- An upright partition in an open display case; it holds the inner ends of five shelves.
- Heights are from the case floor. The top board is 470 mm above it. Floor and top each have a groove 6.2 mm wide and 3 mm deep, running front to back.
- The back panel lies 85 mm behind the case's front.
- Left shelves are centred at 152.5 and 317.5 mm; right shelves at 116, 235 and 354 mm. All are 6 ±0.1 mm thick and 85 mm deep.
- Each shelf ends in a tongue 1.9 mm long that starts 10 mm in from the front and rear. Outside the tongue, the shelf's end bears flat on this part.
- From the front the joints must look like plain butts.
- Each shelf can put 10 N on its joint, 50 N in all.
- Heated rooms, dark wood look. We build 500 cases a year, with one in each.

A 6 mm sheet suits the 6.2 mm grooves and leaves 0.2 mm for glue. I choose veneered MDF because it stays flat and holds its thickness. The length is 475.8 mm: 470 mm plus 2.9 mm into each groove, which leaves 0.1 mm for glue on each floor.

The shelves sit in housings 6.2 mm wide and 2 mm deep, routed from both faces. No left shelf meets a right one; the closest housings are 30 mm apart, flank to flank. So the sheet is never thinner than 4 mm, where housings back to back would leave 2 mm.

Each housing stops 6.9 mm from the front and rear edges. The flat shoulder of the shelf, 10 mm wide, covers its end, and the front shows only a butt line. The ends stay round, as the cutter leaves them.

Bearing is slight: 10 N on about 1.9 x 59 mm is 0.09 MPa.

CAD program (FreeCAD, mm):

```python
"""Long divider, lying flat. The upper face takes the left shelves, the lower face the right ones.

x runs up the case from mid-height, 235 mm above the case floor; y runs back from the front edge.
"""

import FreeCAD as App
import Part
from FreeCAD import Vector

HEIGHT = 508
DEPTH = 89
BOARD = 19  # dressed 1 x 4 pine
SHEET = 6  # veneered MDF of the grid, calibrated to +-0.1; each lot is gauged, and the grooves follow this size
BACK = 4  # plywood of the back
INNER_H = HEIGHT - 2 * BOARD
INNER_D = DEPTH - BACK
MIDDLE_ROW = 159
LEFT_LEVELS = [s * (MIDDLE_ROW + SHEET) / 2 for s in (-1, 1)]
RIGHT_LEVELS = [i * (INNER_H + SHEET) / 4 for i in (-1, 0, 1)]
FIT = 0.2  # room for glue across a groove
GLUE_LINE = 0.1  # on a groove's floor
GROOVE = SHEET + FIT
DADO = 3  # depth in the frame
HOUSING = 2  # depth in the grid
SEAT = DADO - GLUE_LINE
LONG_L = INNER_H + 2 * SEAT
SETBACK = 10  # of the centres of a housing's round ends from the front and the rear edge


def housing():
    """Outline of a stopped housing across a piece of the grid, from its front edge."""
    r = GROOVE / 2
    front = SETBACK
    rear = INNER_D - SETBACK
    edges = [
        Part.LineSegment(Vector(r, front, 0), Vector(r, rear, 0)).toShape(),
        Part.Arc(Vector(r, rear, 0), Vector(0, rear + r, 0), Vector(-r, rear, 0)).toShape(),
        Part.LineSegment(Vector(-r, rear, 0), Vector(-r, front, 0)).toShape(),
        Part.Arc(Vector(-r, front, 0), Vector(0, front - r, 0), Vector(r, front, 0)).toShape(),
    ]
    return Part.Face(Part.Wire(edges))


divider = Part.makeBox(LONG_L, INNER_D, SHEET, Vector(-LONG_L / 2, 0, -SHEET / 2))
for face, levels in ((1, LEFT_LEVELS), (-1, RIGHT_LEVELS)):
    for level in levels:  # stopped housings
        outline = housing().translated(Vector(level, 0, face * SHEET / 2))
        divider = divider.cut(outline.extrude(Vector(0, 0, -face * HOUSING)))

result = divider
Part.show(result)
```
